Close the belt bay on the left of a robot's forearm against dust and spatter. The bay's flat rim follows a curved outline about 513 mm long and 157 high. Measured from the bend axis (forward, up), seven M4 threads lie at (52, −11), (−36, 53), (−258, 92), (−446, 66), (−446, 20), (−278, 22) and (−49, −32). A rubber gasket, 5 mm wide and 0.8 thick when squeezed, lies on the rim, with a 12 mm eye round each thread. Pulleys and screw heads inside stand up to 11 mm above the rim. On the bend axis there must be a 60 mm opening for a round cap, held by three M3 on a 68 mm circle. It gets knocked against fixtures, and comes off to tension the belts. 800 a year.

Spatter and knocks rule out a thin plastic lid, and a curved dish half a metre long suits the foundry. It is sand-cast in A356 over one core.

Its outer face stands 17 mm above the forearm's rim. With a 4 mm wall, the inside lies at 13, so the tallest screw head clears it by 2 mm. The upper edge is bevelled inward by about 8 mm, so that the cover slides off a fixture and doesn't catch.

The lip round the edge is about as wide as the gasket, and its face is milled flat after casting, because the gasket is squeezed by only 0.2 mm. At each screw a 17 mm boss carries the clamping force straight down to the gasket's eye. Only the rubber stops the screws, so they are turned evenly until it is 0.8 mm thick and no further, and thread locker keeps them there. The screw heads sit low, in notches open to the outside, where a key reaches them and nothing stands out.

The 60 mm bore for the cap and its three M3 threads are cut in the outer wall.

The model, in build123d:

```python
"""Left cover. X runs forward and Z up from the bend axis, Y to the left from the forearm's middle; the forearm's rim lies at Y = 90."""

import math
from typing import NamedTuple
from build123d import *

FRONT = (1, 0, 0)
LEFT = (0, 1, 0)
STOCK = 2.5  # machining stock on the castings
DRAFT = 1.2
LEAD_IN = 0.8  # chamfer at the mouth of a seat
PITCH = {2: 0.4, 3: 0.5, 4: 0.7, 5: 0.8, 6: 1, 8: 1.25, 10: 1.5, 12: 1.75, 16: 2}
CLEAR = {3: 3.4, 4: 4.5, 5: 5.5, 6: 6.6, 8: 9, 10: 11, 12: 13.5, 16: 18}


class Holes(NamedTuple):
    """Holes that enter at each place, against its z. A blind thread is drilled three pitches deeper."""
    places: list
    d: float
    depth: float
    tapped: bool = False
    through: bool = False
    sink: tuple = ()  # counterbore: diameter, depth
    pitch: float = 0  # if not coarse
    cone: float = 0  # countersink
    reamed: bool = False
    pointed: bool = False  # it meets another drilling with its point


class Slots(NamedTuple):
    """One pass of an end mill at each place, against its z; long is the cutter's way along x."""
    places: list
    d: float
    long: float
    depth: float
    aside: float = 0  # between its way out and its way back


class Seat(NamedTuple):
    """A round seat with its mouth at the place; rough is the hole that is there before."""
    place: Location
    d: float
    depth: float
    rough: float = 0
    lead: float = LEAD_IN


class Flat(NamedTuple):
    """A face at the place, cleared to rise above it: round (size is a diameter) or oblong (length, width, corner)."""
    place: Location
    size: float | tuple
    rough: float = 0
    rise: float = STOCK + 3
    island: float = 0  # a boss that stays in the middle


class Groove(NamedTuple):
    """A round groove in the face at the place; d is that of its middle."""
    place: Location
    d: float
    wide: float
    depth: float


def at(origin, axis, turn=0):
    """A place whose z is the axis."""
    return Plane(origin, x_dir=LEFT if axis[0] else FRONT, z_dir=axis).location * Rot(0, 0, turn)


def ring_of(place, pcd, count, start=0):
    return [place * Rot(0, 0, start + 360 * k / count) * Pos(pcd / 2, 0, 0) for k in range(count)]


def spun(profile):
    """A solid of revolution about z from (diameter, z) corners."""
    return Solid.revolve(Face(Wire.make_polygon([(d / 2, 0, z) for d, z in profile])), 360, Axis.Z)


def cutter(feature):
    """What a machined feature takes away, about its own place."""
    if isinstance(feature, Seat):
        mouth = [(feature.d + 2 * feature.lead, 0), (feature.d, -feature.lead)] if feature.lead else [(feature.d, 0)]
        return spun([(0, 0), *mouth, (feature.d, -feature.depth), (0, -feature.depth)])
    if isinstance(feature, Flat):
        if isinstance(feature.size, tuple):
            return Solid.extrude(oblong(*feature.size), (0, 0, feature.rise))
        return spun([(feature.island, 0), (feature.size, 0), (feature.size, feature.rise), (feature.island, feature.rise)])
    d, depth = feature.d, feature.depth
    if isinstance(feature, Groove):
        return spun([(d - feature.wide, -depth), (d + feature.wide, -depth), (d + feature.wide, 0), (d - feature.wide, 0)])
    if isinstance(feature, Slots):
        return upright(wrap([(way * feature.long / 2, 0, (d + feature.aside) / 2) for way in (-1, 1)]), -depth, 0)
    mouth = [(feature.sink[0], 0), (feature.sink[0], -feature.sink[1]), (d, -feature.sink[1])] if feature.sink else [(d, 0)]
    if feature.cone:
        mouth = [(feature.cone, 0), (d, (d - feature.cone) / 2)]
    end = [(0, -depth - (0.3 * d if feature.pointed or feature.reamed and not feature.through else 0))]
    if feature.tapped and not feature.through:
        pitch = feature.pitch or PITCH[d]
        core, deep = d - pitch, depth + 3 * pitch
        end = [(core, -depth), (core, -deep), (0, -deep - 0.3 * core)]
    return spun([(0, 0), *mouth, (d, -depth), *end])


def machine(*features):
    """Cuts holes, slots, seats, grooves and flats from the part that is being built."""
    add([cutter(f).moved(place) for f in features for place in (f.places if isinstance(f, (Holes, Slots)) else [f.place])], mode=Mode.SUBTRACT)


def tangents(circles):
    """For each circle (x, y, r) of an anticlockwise outline, the angles at which it is met and left; r < 0 is hollow."""
    leaves = [math.atan2(v - y, u - x) - math.acos((r - s) / math.hypot(u - x, v - y))
              for (x, y, r), (u, v, s) in zip(circles, [*circles[1:], circles[0]])]
    return [(a, a + math.copysign(1, r) * ((b - a) * math.copysign(1, r) % math.tau))
            for a, b, (_, _, r) in zip([leaves[-1], *leaves], leaves, circles)]


def wrap(circles, grow=0):
    """The face inside straights and arcs that run round the circles, offset by grow."""
    arcs = [[Vector(x + (r + grow) * math.cos(t), y + (r + grow) * math.sin(t)) for t in (a, (a + b) / 2, b)]
            for (x, y, r), (a, b) in zip(circles, tangents(circles))]
    edges = []
    for arc, following in zip(arcs, [*arcs[1:], arcs[0]]):
        if (arc[0] - arc[2]).length > 1e-6:
            edges.append(Edge.make_three_point_arc(*arc))
        if (arc[2] - following[0]).length > 1e-6:
            edges.append(Edge.make_line(arc[2], following[0]))
    return Face(Wire(edges))


def corners(*points):
    """The circles that round the corners (x, y, radius) of an anticlockwise polygon."""
    circles = []
    for before, (x, y, r), after in zip([points[-1], *points], points, [*points[1:], points[0]]):
        a, b = (Vector(p[0] - x, p[1] - y).normalized() for p in (before, after))
        centre = Vector(x, y) + (a + b).normalized() * r / math.sin(math.radians(a.get_angle(b)) / 2)
        circles.append((centre.X, centre.Y, math.copysign(r, b.cross(a).Z)))
    return circles


def box_of(x0, x1, y0, y1, r):
    return corners((x0, y0, r), (x1, y0, r), (x1, y1, r), (x0, y1, r))


def oblong(long, wide, r):
    return wrap(box_of(-long / 2, long / 2, -wide / 2, wide / 2, r))


def tapered(face, height, edge=0, draft=DRAFT):
    """The face drawn up along z with draft, its top edge rounded."""
    solid = Solid.extrude_taper(face, (0, 0, height), draft)
    return solid.fillet(edge, solid.faces().sort_by(Axis.Z)[-1].edges()) if edge else solid


def upright(face, low, high):
    return Solid.extrude(face.moved(Pos(0, 0, low)), (0, 0, high - low))


SEAM_Y = 90
COVER_Y = 107
COVER_WALL = 4
SIDE = [(0, 0, 59), (-28, 209, -150), (-249, 38, 60), (-385, 83, 15), (-442, 63, 12), (-442, 24, 12), (-250, -44, -60), (-100, -113, -90)]
SIDE_BOLTS = [(52, -11), (-36, 53), (-258, 92), (-446, 66), (-446, 20), (-278, 22), (-49, -32)]


def side_bolts(side, y=SEAM_Y):
    return [at((x, side * y, z), (0, side, 0)) for x, z in SIDE_BOLTS]


CAP_SEAT = 60
CAP_PCD = 68
COVER_RIM = 6
COVER_BEVEL = 7
NOTCH_WAYS = (-10, 85, 90, 145, 225, -90, -120)  # each screw lies in a notch that opens this way
GASKET_GAP = 0.8


def cover_face(side):
    return [Flat(at((-198, side * (SEAM_Y + GASKET_GAP), 20), (0, -side, 0)), (530, 180, 5))]


def cover_holes(side):
    return [Seat(at((0, side * COVER_Y, 0), (0, side, 0)), CAP_SEAT, COVER_WALL + 1, 0, 0.5),
            Holes(side_bolts(side, SEAM_Y + COVER_RIM), CLEAR[4], COVER_RIM, through=True),
            Holes(ring_of(at((0, side * COVER_Y, 0), (0, side, 0)), CAP_PCD, 3), 3, COVER_WALL, True, True)]


def cover_shell(side, *levels):
    return Solid.make_loft([wrap(SIDE, grow).moved(Plane.XZ.offset(-side * y).location).outer_wire() for y, grow in levels], True)


def cover_form(side):
    notch = tapered(wrap([(0, 0, 4.6), (22, 0, 7)]), 14, draft=-4)
    with BuildPart() as form:
        add(cover_shell(side, (SEAM_Y - STOCK, 0.2), (SEAM_Y + COVER_RIM + 1, -0.4), (COVER_Y - 2, -COVER_BEVEL + 2), (COVER_Y, -COVER_BEVEL - 1)))
        with Locations(*(place * Rot(0, 0, -side * way) for place, way in zip(cover_holes(side)[1].places, NOTCH_WAYS))):
            add(notch, mode=Mode.SUBTRACT)
    return form.part


def cover_core(side):
    with BuildPart() as core:
        add(cover_shell(side, (SEAM_Y - STOCK, -4.5), (SEAM_Y + COVER_RIM, -5.2), (COVER_Y - COVER_WALL, -COVER_BEVEL - 2)))
        with Locations(*side_bolts(side)):
            add(spun([(0, -5), (16, -5), (19, 16), (0, 16)]), mode=Mode.SUBTRACT)  # bosses
    return core.part


side = 1

with BuildPart() as cover:
    add(cover_form(side))
    add(cover_core(side), mode=Mode.SUBTRACT)
    machine(*cover_face(side), *cover_holes(side))

result = cover.part
```
